Spatter and dust must be kept out of a tilting welding table's cradle, which is open below, by a removable cover that also meets the level stop. In mm right and rear of the spindle axis and down from the tilt axis, the cradle's walls are 210 apart outside and end 18 down; a brush holder on the rear wall, its back at y = 105, hangs to 26 down at x = 110 to 164; the cradle's end plates, 205 wide with 3 mm chamfers on the lower corners, span x = -129 to -118 and 170 to 181, end 51 down and have M4 threads at x = -123.5 and 175.5, y = ±62; a 45 mm hose bore opens at (0, 0) and a motor of 39.7 mm greatest radius passes out at (120, -35). Level, a fixed 20 mm square lug reaching in to x = 161 presses up at 53 down, y = -55 to -35, with up to 5 kN; upright, it stands just off the underside at y = 73 to 93, and the cover must draw off past it. Yearly: 300.

A tray with two folds covers the cradle and needs no press tool, which 300 a year would not repay. It is laser-cut from 2 mm DC01 sheet.

The thickness fills the step between the end plates and the lug. The lug therefore squeezes the sheet against an end plate and does not bend it: 5,000 N / (20 x 10 mm) = 25 MPa.

The tray is 308 mm long and 210 mm wide, flush with the walls, and fits over the end plates with 0.5 mm a side. Its rear side slips in behind the brush holder with no gap; set forward by that 0.5 mm, it clears. Its sides are 34.5 mm high and stop 0.5 mm below the walls. The M4 screws get 5.5 mm holes, which forgive small errors in folding.

A 50 mm hole clears the hose bore. An 82 mm hole lets the cover slide off over the motor with 1.3 mm to spare. A notch of 21 x 24 mm in one end passes the lug with 2 mm round it, so the cover comes off with the frame still assembled.

The bare tray leaves 4 mm open round the 74 mm motor, 4 mm between its floor and the spindle's end, and 11 x 24 mm of the notch inside the end plate. Two seals are therefore stuck inside on its floor with silicone adhesive, after painting: a 1 mm silicone ring of 72 x 94 mm, whose lip grips the motor and bends out of its way as the cover slides, and a 5 mm felt ring of 56 x 70 mm, which the spindle's nut squeezes to 4 mm. Once the cover is on and the table level, aluminium tape closes the notch from outside, stuck down round its edges and up the end plate's outer face. Upright, the lug hides the notch, so the tape is peeled off with the table still level, before it is tilted to draw the cover off, and renewed after. Slits then stay open: 0.5 mm under the walls, and up to 1 mm beside the end plates and 2 mm at their chamfers.

The part in FreeCAD (millimetres):

```python
"""Cradle cover. x runs right and y to the rear from the spindle's axis; z runs up from the cover's underside, 53 mm below the tilt axis."""

import math

import FreeCAD as App
import Part
from FreeCAD import Vector

CLEAR = {3: 3.4, 4: 4.5, 5: 5.5, 6: 6.6, 8: 9, 10: 11}  # ISO 273 clearance holes
EDGE_R = 0.5
AXIS_Y, AXIS_Z, HALF_SPAN = 20, 383, 198
LUG, LUG_L, LUG_GAP = 20, 52, 2  # the level stop, clear of the upright cradle
SPINDLE_X, DECK_Z = -15, 425
LEFT = -128
RIGHT = 180
CRADLE_W = 210
CRADLE_H = 95
DECK_T = 10
CRADLE_L = RIGHT - LEFT
AXIS_DROP = DECK_Z - AXIS_Z
BELLY = CRADLE_H - AXIS_DROP
PAN_T, PAN_H, PAN_SCREW_Y = 2, 34.5, 62
END_T = 11  # the end plates stand proud, and are faced and bored in line after welding
LEFT_FACE, RIGHT_FACE = LEFT + DECK_T - END_T, RIGHT - DECK_T + END_T
PAN_SCREWS = [(x, y) for x in (LEFT_FACE + END_T / 2, RIGHT_FACE - END_T / 2) for y in (-PAN_SCREW_Y, PAN_SCREW_Y)]
MODULE = 2
BORE = 45
GEAR_TEETH = 98
PINION_TEETH = 22
MOTOR_X = MODULE * (GEAR_TEETH + PINION_TEETH) / 2
MOTOR_Y = -35  # two worm stages set the shaft beside the motor's axis
MOTOR_D = 74


def skin(half, bottom, r):
    """One side of the folded sheet's section: down, across and up, with bends of radius r."""
    def point(y, z):
        return Vector(LEFT, y, z)

    k = r * (1 - math.sqrt(0.5))
    return [
        Part.LineSegment(point(-half, PAN_H), point(-half, bottom + r)).toShape(),
        Part.Arc(point(-half, bottom + r), point(-half + k, bottom + k), point(-half + r, bottom)).toShape(),
        Part.LineSegment(point(-half + r, bottom), point(half - r, bottom)).toShape(),
        Part.Arc(point(half - r, bottom), point(half - k, bottom + k), point(half, bottom + r)).toShape(),
        Part.LineSegment(point(half, bottom + r), point(half, PAN_H)).toShape(),
    ]


def folded(half, t):
    """The section of a sheet folded at an inner radius t."""
    edges = skin(half, 0, 2 * t) + skin(half - t, t, t)
    for side in (-1, 1):
        edges.append(Part.LineSegment(Vector(LEFT, side * half, PAN_H), Vector(LEFT, side * (half - t), PAN_H)).toShape())
    return Part.Face(Part.Wire(Part.sortEdges(edges)[0]))


def brushed(sheet, t):
    """Rounds both edges of a sheet's cut faces, which are those no wider than it is thick."""
    cut = [face for face in sheet.Faces if 2 * face.Area < t * face.OuterWire.Length]
    return sheet.makeFillet(EDGE_R, [edge for face in cut for edge in face.Edges if abs(edge.Length - t) > 0.01])


# Rings stuck inside on the floor seal the first two: felt against the spindle's nut, silicone round the motor
PAN_HOLES = [([(0, 0)], BORE + 5), ([(MOTOR_X, MOTOR_Y)], MOTOR_D + 8), (PAN_SCREWS, CLEAR[5])]


def pan_notch():
    # With the table upright, the cover is drawn off past the welded stop lug; in use, aluminium tape closes the notch
    length, width = LUG_L + 2 * LUG_GAP, LUG + 2 * LUG_GAP
    x, y = HALF_SPAN - SPINDLE_X - LUG_L / 2, AXIS_Y + BELLY + LUG / 2
    notch = Part.makeBox(length, width, PAN_T, Vector(x - length / 2, y - width / 2, 0))
    return notch.makeFillet(LUG_GAP, [e for e in notch.Edges if e.BoundBox.ZLength > PAN_T / 2])


half = CRADLE_W / 2
cover = folded(half, PAN_T).extrude(Vector(CRADLE_L, 0, 0))
cover = cover.cut(pan_notch())
cover = brushed(cover, PAN_T)
for places, d in PAN_HOLES:
    for x, y in places:
        cover = cover.cut(Part.makeCylinder(d / 2, 3 * PAN_T, Vector(x, y, -PAN_T)))

result = cover
Part.show(result)
```
